This is the frame of a folding watch clasp, next to the wrist. Datum: centre of the wrist arc, x toward the hinge, z up, y across.

- Hinge pin, 1.2 mm, gripped at (31.7, 39.8); a 4.6 mm wide tongue turns on it.
- Lock pin, 1.2 mm, turning at (-7.5, 52.0). A 17.4 mm wide pawl sits on it; lock arms run outside, inner faces at y = ±10.0.
- A curved slide underneath, 13.6 wide, 0.9 thick, top at radius 49.95, edges raised 0.5 outside y = ±5.8. It travels 18.2 mm.
- The slide's stop, a 2.2 mm head 0.7 high, moves from 10.0° to 30.9° off vertical.
- The pawl's beak, 4.6 wide, reaches down to the slide from x = -3.85 to -2.0 and leans toward -x.
- A stud at x = 3.5: spigot 2.0 mm, foot 4.6 mm, seated at z = 50.8.
- Another blade folds down to radius 50.85.

The bracelet pulls with 200 N, which comes in at the stud and the hinge pin and leaves at the beak or the stop. Sweat and sea water. 60,000 a year.

One sheet has to be guide, hinge and anchor, so I press it from 0.6 mm stainless 316.

The bed lies at radius 50.1 to 50.7, just under the folding blade. Beside it the sheet steps up 0.5 mm, turns down and wraps lips under the slide's raised edges, with 0.15 mm of play above and below. The lips are closed over a gauge to hold that play.

The beak drops through a 2.6 × 4.9 mm window whose edge is at x = -3.9. About 0.45 mm of its height bears there: 200 / (4.6 × 0.45) = 97 MPa. The stop's head runs in a 2.6 mm slot with round ends, which sets the travel.

A boss raises the stud's seat to z = 50.8, with a 2.1 mm hole for the spigot. Lugs with outer faces at y = ±9.9 carry the lock pin and leave the arms 0.1 mm each.

Two knuckles, 4.8 mm apart, stay open until the hinge pin is laid in, then curl shut on it.

The part in CadQuery (millimetres):

```python
"""Bottom blade. Its lips are shut over a gauge, its knuckles round the hinge pin."""

import cadquery as cq
from math import asin, atan2, copysign, cos, degrees, hypot, pi, radians, sin, sqrt, tan


def polar(radius, angle, centre=cq.Vector(0, 0)):
    """A place in the side view; the angle counts from straight up toward +x."""
    return centre + cq.Vector(sin(radians(angle)), cos(radians(angle))) * radius


WRIST_R = 50
WRIST = cq.Vector(0, 0)
PLAY = 0.1
THICK, THIN, SLIDE_T = 0.8, 0.6, 0.9                                  # sheet of the cover; of blades and lock; of the extension
BEND_R, FLAT = 1.5 * THIN, 0.7                                        # to the middle of the sheet; straight between two bends
CORNER_R = 0.4
PIN_D = 1.2                                                           # shanks
PIN_HOLE = PIN_D + PLAY
CURL_PLAY = 0.05                                                      # in the curl of the tongue that turns on the hinge pin; the knuckles here grip the pin without play
CURL_R = (PIN_D + CURL_PLAY + THIN) / 2
LOCK_PIN = cq.Vector(-7.5, 52)
HINGE_R, HINGE_A = 50.9, 38.5
HINGE_PIN = polar(HINGE_R, HINGE_A)
FLOOR_Z = HINGE_PIN.y - CURL_R - THIN / 2
BRACELET_W = 18                                                       # standard 18 mm bracelet end
INSIDE_Y = BRACELET_W / 2 + PLAY
COVER_Y = INSIDE_Y + THICK
BUTTON = cq.Vector(3.25, 52.9)
PLATE_T = 1.0
HOUSING_T = 0.6
HOUSING_GAP = PLATE_T + 2 * PLAY
FLOOR_HOLE = 4.1
STUD_X = BUTTON.x + 0.25
SPIGOT_D = 2.0
COLLAR_SLOPE, COLLAR_GAP = 25, 0.15                                   # it leans as the cover rises about the blades' hinge
BOSS_Z = 50.8
FOOT_R = FLOOR_HOLE / 2 - COLLAR_GAP + (BUTTON.y - HOUSING_GAP / 2 - HOUSING_T - BOSS_Z) * tan(radians(COLLAR_SLOPE))
STEP, STEP_Y0, STEP_Y1, STEP_R = 0.5, 5.0, 5.6, 0.6
BED_R = WRIST_R + PLAY + THIN / 2
LAND_R = BED_R + STEP
GUIDE_PLAY = 0.15                                                     # above and below the extension
LIP_Y, LIP_R = 6.2, LAND_R - THIN - SLIDE_T - 2 * GUIDE_PLAY
BLADE_Y, LAND_Y, GUIDE_R = 7.8, 6.5, 0.8
BLADE_A0, GUIDE_A0 = -12, -2.5                                        # the lips begin where the rails of the shut extension have their full height
GUIDE_X1, BLADE_X1 = 31.2, 32.6
KNUCKLE_Y0, KNUCKLE_Y1, KNUCKLE_GAP = 2.4, 4.7, 0.6
KNUCKLE_DIP_A, KNUCKLE_CURL = 36, 290
LUG_R, LUG_L, WING_Y, WING_A1 = 1.25, 3.2, 7.8, -3.5                  # a wing carries each lug of the lock pin
BLADE_LINE = [(STEP_Y0, BED_R), (STEP_Y1, LAND_R)]
WALL_Y, LUG_Y = BLADE_Y - THIN / 2, COVER_Y - THIN / 2
KNUCKLE_R = (PIN_D + THIN) / 2
SLIDE_R = BED_R - THIN / 2 - GUIDE_PLAY                               # its top
RACK_PITCH = 2.0
RACK_CLICKS = 9
RACK_STEP = degrees(RACK_PITCH / SLIDE_R)
TRAVEL = (RACK_CLICKS + 0.1) * RACK_STEP                              # a little past the last click
STOP_D = 2.2
STOP_A = 10
STOP_W = STOP_D + 4 * PLAY
STOP_A0, STOP_A1 = STOP_A + degrees(2 * PLAY / BED_R), STOP_A + TRAVEL - degrees(2 * PLAY / BED_R)
PAWL_L = 3.6
BEAK_Y = 2.3
PAWL_WINDOW_X, PAWL_WINDOW = LOCK_PIN.x + PAWL_L, (2.6, 2 * BEAK_Y + 3 * PLAY)
LOCK_Y = COVER_Y + PLAY + THIN


def tangent(angle, radius):
    """The workplane that touches the wrist arc at this angle."""
    out = polar(1, angle)
    return cq.Workplane(cq.Plane((out.x * radius, 0, out.y * radius), xDir=(0, 1, 0), normal=(out.x, 0, out.y)))


def radial(angle):
    """The workplane (y, radius) that cuts the wrist arc at this angle."""
    out = polar(1, angle)
    return cq.Workplane(cq.Plane((0, 0, 0), xDir=(0, 1, 0), normal=(out.y, 0, -out.x)))


def wrap(circles, first, last):
    """The arcs (centre, radius, start, sweep) of a strip led round circles, clockwise where the radius is negative; first and last are the sweeps of its end arcs."""
    ways = [degrees(atan2((b - a).y, (b - a).x) - asin((rb - ra) / (b - a).Length)) for (a, ra), (b, rb) in zip(circles, circles[1:])]
    hands = [1 if r > 0 else -1 for _, r in circles]
    ways = [ways[0] - hands[0] * first, *ways, ways[-1] + hands[-1] * last]
    return [(c, abs(r), w0 - 90 * h, h * (h * (w1 - w0) % 360)) for (c, r), h, w0, w1 in zip(circles, hands, ways, ways[1:])]


def strip(view, arcs, run_in=0, run_out=0):
    """Outline, drawn on a workplane, of thin sheet that follows the arcs, with straight ends."""
    _, _, start, sweep = arcs[0]
    lead_in = polar(run_in, 90 - start - copysign(90, sweep))
    _, _, start, sweep = arcs[-1]
    lead_out = polar(run_out, 90 - start - sweep - copysign(90, sweep))

    outline = []
    for shift in (THIN / 2, -THIN / 2):                               # out along the right face, back along the left
        face = [
            [polar(radius + copysign(1, sweep) * shift, 90 - start - part * sweep, centre) for part in (0, 0.5, 1)]
            for centre, radius, start, sweep in arcs
        ]
        if run_in:
            face.insert(0, [face[0][0] - lead_in])
        if run_out:
            face.append([face[-1][-1] + lead_out])
        outline += face if shift > 0 else [bend[::-1] for bend in face[::-1]]

    view = view.moveTo(outline[0][0].x, outline[0][0].y)
    for i, (point, *bend) in enumerate(outline):
        if i:
            view = view.lineTo(point.x, point.y)
        if bend:
            view = view.threePointArc(*bend)
    return view.close()


def folded(view, points, radius):
    """Section of sheet whose middle runs through the points."""
    points = [cq.Vector(*p) for p in points]
    ways = [degrees(atan2((b - a).y, (b - a).x)) for a, b in zip(points, points[1:])]
    arcs = []
    for corner, w0, w1 in zip(points[1:], ways, ways[1:]):
        sweep = (w1 - w0 + 180) % 360 - 180
        side = copysign(90, sweep)
        centre = polar(radius / cos(radians(sweep / 2)), 90 - w0 - sweep / 2 - side, corner)
        arcs.append((centre, radius, w0 - side, sweep))
    run_in = sqrt((points[0] - arcs[0][0]).Length ** 2 - radius ** 2)
    run_out = sqrt((points[-1] - arcs[-1][0]).Length ** 2 - radius ** 2)
    return strip(view, arcs, run_in, run_out)


def both_sides(half):
    return [(-y, z) for y, z in half[::-1]] + half


def arched(points, radius, a0, a1):
    """A folded section (y, radius) swept along the wrist arc."""
    return folded(radial(a0), points, radius).revolve(a1 - a0, (0, 0), (1, 0))


def knuckle_arcs(curl, lead=1):
    dip = polar(hypot(BED_R - BEND_R, FLAT / 2), KNUCKLE_DIP_A)
    return wrap([(WRIST, -BED_R), (dip, -BEND_R), (HINGE_PIN, KNUCKLE_R)], lead, curl)


KNUCKLE_A = 90 - knuckle_arcs(0)[0][2]
OPEN_CURL = 180 - knuckle_arcs(0)[2][2] % 360 + 180


def boss(inset):
    """The cone under the outer or inner face of the stud's boss."""
    radius = FOOT_R + PLAY / 2 - inset * tan(pi / 8)
    return cq.Workplane(obj=cq.Solid.makeCone(radius + 1, radius, 1, cq.Vector(STUD_X, 0, BOSS_Z - inset - 1)))


def cropped(part, x):
    """The blade's hinge end, trimmed square and clear of the knuckles' underside."""
    room = cq.Workplane("XY", origin=(x - WRIST_R, 0, FLOOR_Z + PLAY)).box(WRIST_R, WRIST_R, WRIST_R, centered=(False, True, False))
    return part.intersect(room)


shut = True

guide = [(LAND_Y, LAND_R), (WALL_Y, LAND_R), (WALL_Y, LIP_R), (LIP_Y, LIP_R)]
if not shut:
    guide[2:] = [(WALL_Y, LIP_R - WALL_Y + LIP_Y + GUIDE_R * (2 - pi / 2))]
curl, run_out = (KNUCKLE_CURL, 0) if shut else (OPEN_CURL, radians(KNUCKLE_CURL - OPEN_CURL) * KNUCKLE_R)

lug = (
    cq.Workplane("XZ")
    .center(LOCK_PIN.x, LOCK_PIN.y - LUG_R)
    .rect(LUG_L, 4 * LUG_R)
    .extrude(-LOCK_Y)
    .edges("|Y and >Z")
    .fillet(LUG_R)
    .moveTo(0, LUG_R)
    .circle(PIN_HOLE / 2)
    .extrude(-LOCK_Y, combine="cut")
)
wing = (
    radial(BLADE_A0)
    .moveTo(LAND_Y, LAND_R)
    .rect(WING_Y - LAND_Y, THIN, centered=(False, True))
    .revolve(WING_A1 - BLADE_A0, (0, 0), (1, 0))
)
side = (
    arched([(LAND_Y, LAND_R), (LUG_Y, LAND_R), (LUG_Y, LAND_R + 4)], GUIDE_R, BLADE_A0, GUIDE_A0)
    .intersect(lug)
    .union(wing)
    .union(cropped(arched(guide, GUIDE_R, GUIDE_A0, 45), GUIDE_X1))
)

blade = cropped(arched(both_sides([*BLADE_LINE, (LAND_Y, LAND_R)]), STEP_R, BLADE_A0, 45), BLADE_X1)
blade = blade.cut(radial(KNUCKLE_A).moveTo(0, BED_R).rect(2 * (KNUCKLE_Y1 + KNUCKLE_GAP), 4).extrude(6))
for y in (-KNUCKLE_Y0, KNUCKLE_Y1):
    knuckle = strip(cq.Workplane("XZ", origin=(0, y, 0)), knuckle_arcs(curl), run_out=run_out)
    blade = blade.union(knuckle.extrude(KNUCKLE_Y1 - KNUCKLE_Y0))
blade = blade.union(side).union(side.mirror("XZ"))

blade = blade.union(boss(0).cut(cq.Workplane("XZ").circle(BED_R).extrude(BLADE_Y, both=True)))
blade = blade.cut(boss(THIN))

pawl_window = (
    cq.Workplane("XY", origin=(PAWL_WINDOW_X + PAWL_WINDOW[0] / 2, 0, BED_R - 15))
    .rect(*PAWL_WINDOW)
    .extrude(30)
    .edges("|Z")
    .fillet(CORNER_R / 2)
)
blade = blade.cut(pawl_window)
blade = blade.cut(cq.Workplane("XY", origin=(STUD_X, 0, BED_R - 15)).circle((SPIGOT_D + PLAY) / 2).extrude(30))

gap_y = KNUCKLE_Y1 + KNUCKLE_GAP / 2
gaps = (                                                              # beside and between the knuckles
    cq.Workplane("XY", origin=(polar(BED_R - THIN, KNUCKLE_A).x, 0, BED_R - 15))
    .rect(8, 2 * KNUCKLE_Y0, centered=(False, True))
    .pushPoints([(0, -gap_y), (0, gap_y)])
    .rect(8, KNUCKLE_GAP, centered=(False, True))
    .extrude(30)
)
blade = blade.cut(gaps)

slot = radial(STOP_A0).moveTo(0, BED_R).rect(STOP_W, 2 * THIN).revolve(STOP_A1 - STOP_A0, (0, 0), (1, 0))
blade = blade.cut(slot)                                               # slot for the stop pin
for angle in (STOP_A0, STOP_A1):
    blade = blade.cut(tangent(angle, BED_R).circle(STOP_W / 2).extrude(THIN, both=True))

result = blade
```
